Design the rod that joins a robot's balancing springs to the turret. It slides in and out of the spring cylinder each time the arm leans.

- Lower end: a bought clevis with an M36 × 2 thread, 72 mm deep, tightened against a shoulder.
- Upper end: a piston with an M30 × 2 thread, 32 mm long, also tightened against a shoulder.
- The clevis's end face and the piston's face are 528 mm apart.
- Between them the rod runs in a dry bronze bush, 45 mm bore and 30 mm long, behind a wiper.
- The inner spring round it has a 75 mm bore.
- Load: always tension, 9.3 kN with the arm upright and 26.5 kN at full lean; stroke about 108 mm.
- Scale dust settles on the exposed part.
- Quantity: 100 a year.

The bush sets the diameter: 44.96 mm, for a 0.04 mm running fit. Strength is no issue. The thinnest place is the 27 mm relief behind the M30 thread, where 26,500 / 573 = 46 MPa. The 33 mm relief at the clevis sees 31 MPa.

Dust and a dry bush ask for a hard, smooth surface. I therefore take 42CrMo4 bright bar, turn and thread both ends, harden it by induction where it slides and grind it centreless.

The thick part runs 528 mm from shoulder to shoulder, so clevis and piston each tighten against a square face. The M36 end is 56 mm long and the M30 end 32 mm, each with a 4 mm relief so that the thread runs out clear of the shoulder. Inside the inner spring 15 mm stays free all round.

The wiper is pushed on over the clevis's end, where a sharp edge at the shoulder would cut its lip. The full diameter therefore ends there in a 20° lead-in, 4 mm long, down to 42 mm, which is polished smooth after grinding; that leaves the clevis a shoulder 3 mm wide all round.

CAD program (CadQuery, mm):

```python
"""Balancer rod."""

import cadquery as cq

LEAD_IN = 0.5  # chamfer on bores, spigots and shaft ends


def stepped(z, *steps):
    """Points (diameter, z) of a turned contour from steps (diameter, length), with a lead-in at each open end."""
    points = []
    for d, length in steps:
        points += [(d, z), (d, z + length)]
        z += length
    (d0, z0), (d1, z1) = points[0], points[-1]
    first = [(d0 - 2 * LEAD_IN, z0), (d0, z0 + LEAD_IN)]
    last = [(d1, z1 - LEAD_IN), (d1 - 2 * LEAD_IN, z1)]
    return first + points[1:-1] + last


SLIP = 0.04
ROD_BUSH = (45, 55, 30)
PISTON_T = 20
CLEVIS_THREAD = 36
CLEVIS_GRIP = 56
BALANCER_ROD_L, PISTON_THREAD = 528, 30  # between its shoulders
SPIGOT_H = 6
PISTON_L = PISTON_T + 2 * SPIGOT_H
WIPER_LEAD = (42, 4)  # diameter at the clevis's shoulder, and length; polished, so that the wiper's lip slides on uncut
ROD_STEPS = stepped(
    -CLEVIS_GRIP,
    (CLEVIS_THREAD, CLEVIS_GRIP - 4),
    (CLEVIS_THREAD - 3, 4),
    (ROD_BUSH[0] - SLIP, BALANCER_ROD_L),
    (PISTON_THREAD - 3, 4),
    (PISTON_THREAD, PISTON_L - 4),
)
BALANCER_ROD = [*ROD_STEPS[:5], (WIPER_LEAD[0], 0), (ROD_BUSH[0] - SLIP, WIPER_LEAD[1]), *ROD_STEPS[6:]]  # the lead-in replaces the corner at z = 0

result = (
    cq.Workplane("XZ")
    .polyline([(0, -CLEVIS_GRIP), *[(d / 2, z) for d, z in BALANCER_ROD], (0, BALANCER_ROD_L + PISTON_L)])
    .close()
    .revolve(360, (0, 0), (0, 1))
)
```
